A breaker's handle yoke is a steel bridge that straddles the mechanism's frame and rocks about 20° each way. It needs a pivot on each side, and no shaft may cross the space between the plates, where links and springs move.

- Frame plates: 1.2 mm thick, 25.4 mm over their outer faces, each with a 3.1 mm hole at the pivot.
- Yoke legs: 1.2 mm thick, 25.8 mm apart inside, each with a 4.1 mm hole.
- Load: up to 250 N across each pivot, from the main springs and the hand on the handle.
- The yoke is in place before the pivots are fixed for good.
- Two per breaker, 200,000 a year.

With no room for a through shaft, each plate gets its own short stud. A 4 mm journal, 1.8 mm long, stands outside the plate and carries the leg. A 3 mm tail goes through the plate and is staked over inside to a head 4.2 mm across and 0.6 thick.

The leg has 0.4 mm of side play. Even when it sits farthest out, the journal passes right through it.

In that position the load acts 1 mm from the plate. The bending moment is 250 N mm, or 94 MPa at the 3 mm root, which low-carbon C10C carries easily. It also has to be soft, as the tail must spread under the staking tool without cracking.

The journal is upset from wire in one blow, then the stud is zinc plated. The journal needs no head of its own, because the bridge across the yoke keeps both legs on their studs.

The model, in FreeCAD:

```python
"""Yoke stud."""

import FreeCAD as App
import Part
from FreeCAD import Vector

PLAY = 0.2
STEEL = 1.2
PIN_D = 3
AXLE_D = 4
HEAD = (4.2, 0.6)
STUD_END = (AXLE_D / 2, -STEEL - 3 * PLAY)


def tenon(shoulder, staked):
    """A pin's end from its shoulder through a plate: staked over, or as headed."""
    through = shoulder + STEEL
    head = [(PIN_D / 2, through), (HEAD[0] / 2, through), (HEAD[0] / 2, through + HEAD[1])]
    plain = [(PIN_D / 2, through + HEAD[1] * (HEAD[0] / PIN_D) ** 2)]
    return [(AXLE_D / 2, shoulder), (PIN_D / 2, shoulder)] + (head if staked else plain)


staked = True
profile = [STUD_END] + tenon(0, staked)

outline = [(0, profile[0][1])] + profile + [(0, profile[-1][1])]
points = [Vector(r, 0, z) for r, z in outline]
face = Part.Face(Part.makePolygon(points + [points[0]]))

result = face.revolve(Vector(0, 0, 0), Vector(0, 0, 1), 360)
Part.show(result)
```
